- Job: lower half of one side of a gripper finger's inner arm. Two work as a pair, outside the base plates.
- Datum: the arm's base pivot, X along the arm.
- At the pivot, an M5 bolt clamps it against the end of a 7.95 mm bush. It does not turn on the bolt.
- From X = 31.5 to 47 it is screwed flat onto a second link and a block behind it, both 16 mm wide, by M3 screws, two from each side. A rubber pad lies across their edges.
- The finger hangs on the second link at X = 65.2.
- Load: an object presses on the pad with up to 165 N, at X = 39.
- Room: a fixed hexagon standoff, 6.4 mm over corners, stands 12.6 mm from the pivot, behind the arm.
- 3,200 a year, used indoors.

Nothing slides in this link: it is clamped at one end and screwed at the other. It can therefore be acrylic, which is stiff and cuts cleanly by laser. The sheet is 4 mm thick.

Its width is 16 mm, to lie flush with the block and give the pad an even seat. The pivot end is a full 8 mm radius, which passes the standoff with about 1.4 mm to spare.

The 165 N on the pad puts 66 N on the pivot. At the edge of the block that bends the pair with 66 x 31.5 = 2,080 N mm, and two sections of 171 mm³ see about 6.1 MPa, which is low for acrylic. A 4 mm slot along the middle hardly changes this, because it removes material near the neutral axis.

Of four holes on a 7 mm square, one diagonal pair holds this link and the other pair its twin, so one piece serves both sides.

The part in CadQuery (millimetres):

```python
"""Inner link."""

import cadquery as cq

LINK_T = 4
CLEAR = {2.5: 2.7, 3: 3.2, 4: 4.3, 5: 5.1}
HALF_W = 8
BLOCK_FROM, BLOCK_TO, BLOCK_PITCH = 31.5, 47, 7
BLOCK_MID = (BLOCK_FROM + BLOCK_TO) / 2
BLOCK_SCREWS = [
    (BLOCK_MID + a * BLOCK_PITCH / 2, b * BLOCK_PITCH / 2) for a, b in ((1, 1), (-1, -1), (1, -1), (-1, 1))
]
SLOT_FROM, SLOT_TO, SLOT_W = 12, 25, 4

link = (
    cq.Workplane("XY")
    .moveTo(0, -HALF_W)
    .lineTo(BLOCK_TO, -HALF_W)
    .lineTo(BLOCK_TO, HALF_W)
    .lineTo(0, HALF_W)
    .threePointArc((-HALF_W, 0), (0, -HALF_W))
    .close()
    .extrude(LINK_T / 2, both=True)
    .edges("|Z and >X")
    .fillet(3)
)

link = (
    link.faces(">Z")
    .workplane(origin=(0, 0, 0))
    .pushPoints([((SLOT_FROM + SLOT_TO) / 2, 0)])
    .slot2D(SLOT_TO - SLOT_FROM + SLOT_W, SLOT_W)
    .cutThruAll()
    .pushPoints([(0, 0)])
    .hole(CLEAR[5])
    .pushPoints(BLOCK_SCREWS)
    .hole(CLEAR[3])
)

result = link
```
